A robot vacuum's bumper is pushed out by two small levers, which also report a touch. Design the lever. Datum: its pivot axis, x outboard, y forward, z = 0 at mid-height.

- Pivot: a fixed sleeve, 5.6 mm in diameter, with 4.9 mm between its seat and a 9 mm washer.
- Bumper: a wall of 162.7 mm inside radius centred on (-72, -125.5). The lever touches it near x = 26 and follows it 4 mm rearward.
- Spring: 4.2 mm inside diameter, 15.5 mm free, 0.37 N/mm. It acts along y at x = -14 and rests on a seat at y = 12.5.
- Light beam: along x at y = -10, z = 0, in a slot from x = 14.8 to 19.8. It must break within the first half of the stroke.
- A stop at x = -16, y = -2 holds the lever until the bumper is lowered over it from above.
- One part must serve both sides, which are mirror images.
- 120,000 a year.

The lever slides on its pivot and on the bumper at every touch, unlubricated, so I choose acetal, injection moulded. It is 4.6 mm thick, which leaves 0.3 mm of play under the washer. Everything is symmetrical about mid-height, so the part turned over fits the other side.

The spring is squeezed 4.5 mm at rest and gives 1.7 N at x = -14, or 0.9 N at the tip. A 3.6 mm peg on the tail locates it.

The flag stands at x = 18 and reaches back to y = -9.1, 0.9 mm short of the beam. That is 0.9 × 26/18 = 1.3 mm at the bumper, a third of the stroke. The beam is infrared, and natural acetal lets part of it through a flag 2 mm thick, so the lever must be moulded in acetal coloured with carbon black.

Resting on its stop, the tip stands about 0.8 mm too far out. Chamfers 1.2 mm deep above and below let the bumper's edge push it in. The mould parts at mid-height, where the tip has its full width.

The model, in OpenSCAD:

```openscad
// Bumper arm.

$fn = 96;

FINE = 0.6;
LEAN = tan(FINE);
SKIRT = 2.2;  // side wall of shell and bumper
BUMPER_R = 165;
BUMPER_Y = 2.5;
BUMPER_HEM = 20;
SLEEVE_D = 5.6;
// bumper arms
FEELER_AT = [72, 128];
FEELER_Z = 32.5;
FEELER_T = 4.6;
FEELER_REACH = 26;
FEELER_TAIL = 14;
FEELER_TIP = 2.5;
// the arm's flag breaks the beam after 1.3 mm of the bumper's 4 mm
FLAG_X = 18;
FLAG_L = 9.1;
FLAG_T = 2;

eps = 0.1;

// Radius of the bumper's outside.
function bumper_face(z) = BUMPER_R - (z - BUMPER_HEM) * LEAN;

half = FEELER_T / 2;
reach = bumper_face(FEELER_Z + half - 1.5) - SKIRT - FEELER_TIP;
feeler_tip = [
    FEELER_REACH,
    BUMPER_Y + sqrt(pow(reach, 2) - pow(FEELER_AT[0] + FEELER_REACH, 2)) - FEELER_AT[1]
];

module outline() {
    hull() {
        circle(r = 1.6);
        translate(feeler_tip) circle(r = 1.2);
    }
    circle(d = 9);
    translate([-FEELER_TAIL - 3.2, -1.5]) square([FEELER_TAIL + 3.2, 3]);
    translate([FLAG_X - FLAG_T / 2, -FLAG_L]) square([FLAG_T, FLAG_L]);
}

module feeler() {
    difference() {
        union() {
            linear_extrude(height = FEELER_T, center = true) outline();

            // the chamfers of its tip lead the bumper's hem past
            translate(feeler_tip)
                rotate_extrude()
                    polygon([
                        [0, -half], [1.3, -half], [FEELER_TIP, 1.5 - half],
                        [FEELER_TIP, half - 1.5], [1.3, half], [0, half]
                    ]);

            // peg for the spring
            translate([-FEELER_TAIL, 1, 0])
                rotate([-90, 0, 0])
                    cylinder(d = 3.6, h = 3.5);
        }
        cylinder(d = SLEEVE_D + 0.2, h = FEELER_T + 2 * eps, center = true);
    }
}

feeler();
```
